In the nose of a drone the pilot's camera, 20 mm wide, hangs between two side frames, and this is the right one. The datum is the camera's upper M2 screw, about which it tilts up by 0 to 40 degrees; the lower M2 screw is 6.3 mm below, and the lens, 18 mm across and centred between the screws, reaches 10.5 mm ahead when level. An M3 screw comes down from the upper plate 19.5 mm aft, where that plate's underside is 13.3 mm up, and another comes up from the lower plate 8.5 mm aft, whose top is 21.7 mm down; both are 14 mm from the aircraft's middle. The upper plate, 3 mm thick, begins 15.5 mm aft, and the lower one, 4 mm thick, begins 4 mm aft. A cross bar with M3 threads ends 12 mm from the middle, 10 mm ahead and 14.9 mm down. The nose meets walls and branches first. Make 600 a year.

This frame is the lens's guard as well as its bracket, so I mill it from 6061 rather than print it.

The main frame is 4 mm thick, 12 to 16 mm from the middle. Its front edge stands 14.5 mm ahead of the pivot, 4 mm past the level lens; at full tilt the lens's lower edge passes it by about 1 mm, so it is less protected there. Above the lens's middle the edge slopes back, and the level lens's top stands about 1 mm ahead of it: a wall still meets the frame first, but a branch across the nose at that height meets the lens. So on both frames the front edge must come 2 mm forward, and the corner where it begins to slope must rise 5 mm. It then stands about 1 mm ahead of the lens at full tilt and 3 mm ahead of the level lens's top, at the cost of a little more frame in the picture.

A thinner ear, 2 mm, fills the step inward to the camera's side. It has a 2.3 mm pivot hole and an arc slot of the same width at 6.3 mm radius, 40 degrees long, whose ends are the stops. The window outside the ear sinks the M2 heads below the outer face and lets a screwdriver in.

The two plate screws run into the frame's edges, where 4 mm is too thin round an M3 thread. Bosses there are 7 mm thick and leave 2 mm on each side.

The part in build123d (millimetres):

```python
"""Right cage side. The nose points to -y and z is up; x = 0 is the aircraft's middle, z = 0 the lower plate's underside.
The camera's upper M2 screw is at y = -158, z = 25.7. The part is drawn at +x, then mirrored to -x."""

from build123d import *

BOTTOM_T, BAY, PLATE_T = 4, 35, 3
M3_CLEAR = 3.2
CAGE_X, CAGE_TOP_Y, CAGE_FOOT_Y = 14, -138.5, -149.5
CAGE_LEVELS = (10, 12, 16, 17.5)  # x of the camera ear, the rim and the screw bosses
EYE_Y = -158
EYE_Z = 25.7
EYE_PITCH = 6.3
EYE_TILT_MAX = 40
EYE_HOLE = 2.3
BAR_Y, BAR_Z = -168, 10.8
ON_BASE = (Align.CENTER, Align.CENTER, Align.MIN)
HANGING = (Align.CENTER, Align.CENTER, Align.MAX)


def outline(corners, r=0):
    """A polygon with corners rounded to r; a corner (x, y, radius) has its own."""
    if sum(a[0] * b[1] - a[1] * b[0] for a, b in zip(corners, corners[1:] + corners[:1])) < 0:
        corners = corners[::-1]
    with BuildSketch() as shape:
        Polygon(*[p[:2] for p in corners], align=None)
        for x, y, *own in corners:
            if radius := own[0] if own else r:
                fillet(shape.vertices().sort_by_distance((x, y, 0))[0], radius)
    return shape.sketch


CAGE_HOLES = [(CAGE_X, CAGE_TOP_Y, BOTTOM_T + BAY, -1, 7.5), (CAGE_X, CAGE_FOOT_Y, BOTTOM_T, 1, 6.5)]  # M3: mouth, way in z, depth
CAGE_WINDOW = [(-160.5, 33.5), (-150, 33.5), (-144.5, 29.5), (-144.5, 25.5), (-149.5, 22), (-149.5, 15), (-156, 15), (-156, 7), (-160, 7), (-168, 19), (-167.5, 23)]
CAGE_BEVEL = 0.8
hand = -1

ear, inner, outer, boss = CAGE_LEVELS
roof = BOTTOM_T + BAY
with BuildPart() as part:
    with BuildSketch(Plane.YZ.offset(inner)):
        add(outline([(-134.5, roof), (-144.2, roof), (-144.2, roof + PLATE_T, 0.5), (-160.5, roof + PLATE_T), (-172.5, 23), (-172.5, 11), (-162, 0.5), (-155.5, 0.5), (-155.5, BOTTOM_T),
                     (-145.5, BOTTOM_T), (-145.5, 20), (-134.5, 28)], 1.1))
        add(outline(CAGE_WINDOW, 1.1), mode=Mode.SUBTRACT)
    extrude(amount=outer - inner)
    chamfer(part.faces().sort_by(Axis.X)[-1].inner_wires()[0].edges(), CAGE_BEVEL)
    with BuildSketch(Plane.YZ.offset(ear)):
        add(outline([(-169.5, 18.5), (-169.5, 23), (-164, 31.5), (-160, 29), (-154.5, 28.5), (-154.5, 17), (-159, 15.5), (-166, 15.5)], 1.5))
        with BuildLine():
            swing = CenterArc((EYE_Y, EYE_Z), EYE_PITCH, -90, -EYE_TILT_MAX)
        SlotArc(swing, EYE_HOLE, mode=Mode.SUBTRACT)
        with Locations((EYE_Y, EYE_Z)):
            Circle(EYE_HOLE / 2, mode=Mode.SUBTRACT)
    extrude(amount=inner - ear)
    with BuildSketch(Plane.YZ.offset(ear + 0.5)):  # screw bosses
        with Locations((CAGE_TOP_Y, roof - 5.25)):
            RectangleRounded(8, 10.5, 1.1)
        with Locations((CAGE_FOOT_Y, BOTTOM_T + 4.75)):
            RectangleRounded(8, 9.5, 1.1)
    extrude(amount=boss - ear - 0.5)
    with Locations(Pos(0, BAR_Y, BAR_Z) * Rot(0, 90, 0)):
        Hole(M3_CLEAR / 2)
    for *mouth, way_in, depth in CAGE_HOLES:
        with Locations(tuple(mouth)):
            Cylinder(3 / 2, depth, align=ON_BASE if way_in > 0 else HANGING, mode=Mode.SUBTRACT)
    if hand < 0:
        mirror(about=Plane.YZ, mode=Mode.REPLACE)

result = part.part
```
